Four motor leads leave through a notch in a cast cover, and installers pull on them by hand. Please design the piece that fills the notch and keeps that pull off the solder joints.

Heights are from the motor's axis; lengths are from the stator face that closes the notch. The winding's rim ends at 19.1 mm high, and the cover's outside is at 21 mm. The notch is 7 mm long and 8.3 mm wide at its closed end, opening by 3° a side toward the stator. Behind the cover's wall it widens to 11.1 mm, up to a height of about 19.8 mm. The leads are 1.4 mm across, side by side at 1.45 mm pitch, in a row 5.4 mm from the stator. Inside, they lie on the winding's junction board, which ends 18.8 mm high, and are soldered into its holes. It may stand 1 mm proud of the cover. Dusty, dry air, about 80 °C; 50,000 a year.

A pulled lead drags lightly on the body through its slot. That drag should end in the cover's wall, so the body has an ear on each side at its foot: 1.1 to 1.3 mm wide, 3 mm long and 0.6 mm thick. They sit behind the wall, and the stator keeps them from sliding out.

The body is 6.8 mm long and 8 mm wide at the notch's closed end, a slip fit, and stands 0.6 mm proud. Its 0.8 mm floor closes the opening but for a fine gap. The notch flares, so beside a straight body a slit would stay open on each side, from 0.15 mm at the closed end to 0.5 mm at the stator, and let dust in. The body's sides therefore flare by the same 3°, to 8.7 mm wide at the stator. That leaves 0.15 mm a side, which stops all but fine dust. A slot in the floor, 5.8 × 1.2 mm, takes all four leads in their row. It is 0.2 mm narrower than a lead, so it squeezes their covering, but it grips them only lightly. Each side of the slot presses on about 0.6 mm² of a lead; at 5 MPa and a friction of 0.4 that holds 2 × 0.6 × 5 × 0.4 = 2.4 N. A hand easily pulls 20 N, so with the slot alone the lead would slip and the solder joint would take the pull. Before the cover goes on, the leads are therefore bonded to the junction board with epoxy over 5 mm of their length, ahead of the slot and no higher than 6.5 mm from the stator, to clear the cover. That is some 16 mm² of bond a lead, or 1.2 MPa at 20 N; try it on the real covering first. Above the floor the body is hollow with 0.8 mm walls, which keeps the thickness even for moulding.

PA6 is tough enough for the thin ears. The recess and slot open along one direction and the ears lie at the foot, so a plain two-part mould makes it.

CAD program (build123d, mm):

```python
"""Grommet. z = 0 is its foot, 19.15 mm above the motor's axis, and z points out of the cover; y = 0 is 3.4 mm from the stator, and y points away from it."""

import math
from build123d import *

FRAME = 42
EDGE = 0.4
CORE_DRAFT = 3  # the notch's flare, in degrees a side
YOKE = 18.9
RIM_T = 0.65
RIM_H = 3.9
COIL_TO = YOKE - 0.45
RIM_TO = COIL_TO + RIM_T
BOARD_T = 0.8
LEAD_D, LEAD_SQUEEZE, LEAD_PITCH, PAD_ANGLE, PAD_AT = 1.4, 0.2, 1.45, 10, 12.2  # the leads lie on the board and end in its holes
LEAD_AT = RIM_H + BOARD_T + LEAD_D / 2
GROMMET_W, GROMMET_L, GROMMET_WALL, GROMMET_PROUD = 8, 6.8, 0.8, 0.6
GROMMET_FLOOR = 0.8  # shuts the window but for a fine gap; its slot grips the leads lightly
GROMMET_FOOT = RIM_TO + 0.05
GROMMET_EAR = 1.4  # beyond the body's narrow end
EAR_L = 3
EAR_T = 0.6


def polar(radius, degrees):
    return radius * math.cos(math.radians(degrees)), radius * math.sin(math.radians(degrees))


def flared(width, length):
    """A rounded outline that widens toward the stator as the notch does; width is that of its narrow end."""
    with BuildSketch() as outline:
        Trapezoid(width + 2 * length * math.tan(math.radians(CORE_DRAFT)), length, 90 - CORE_DRAFT)
        fillet(outline.vertices(), EDGE)
    return outline.sketch


LEAD_PADS = [polar(PAD_AT, 90 + (i - 1.5) * PAD_ANGLE) for i in range(4)]

with BuildPart() as grommet:
    with BuildSketch():
        add(flared(GROMMET_W, GROMMET_L))
    extrude(amount=FRAME / 2 + GROMMET_PROUD - GROMMET_FOOT)
    with BuildSketch():  # ears behind the cover's wall hold the body in
        RectangleRounded(GROMMET_W + 2 * GROMMET_EAR, EAR_L, EDGE)
    extrude(amount=EAR_T)
    with BuildSketch(Plane.XY.offset(GROMMET_FLOOR)):
        add(flared(GROMMET_W - 2 * GROMMET_WALL, GROMMET_L - 2 * GROMMET_WALL))
    with BuildSketch():  # squeezes the row of leads; epoxy on the board takes their pull
        with Locations((0, LEAD_AT - GROMMET_L / 2)):
            SlotOverall(len(LEAD_PADS) * LEAD_PITCH, LEAD_D - LEAD_SQUEEZE)
    extrude(amount=FRAME, mode=Mode.SUBTRACT)

result = grommet.part
```
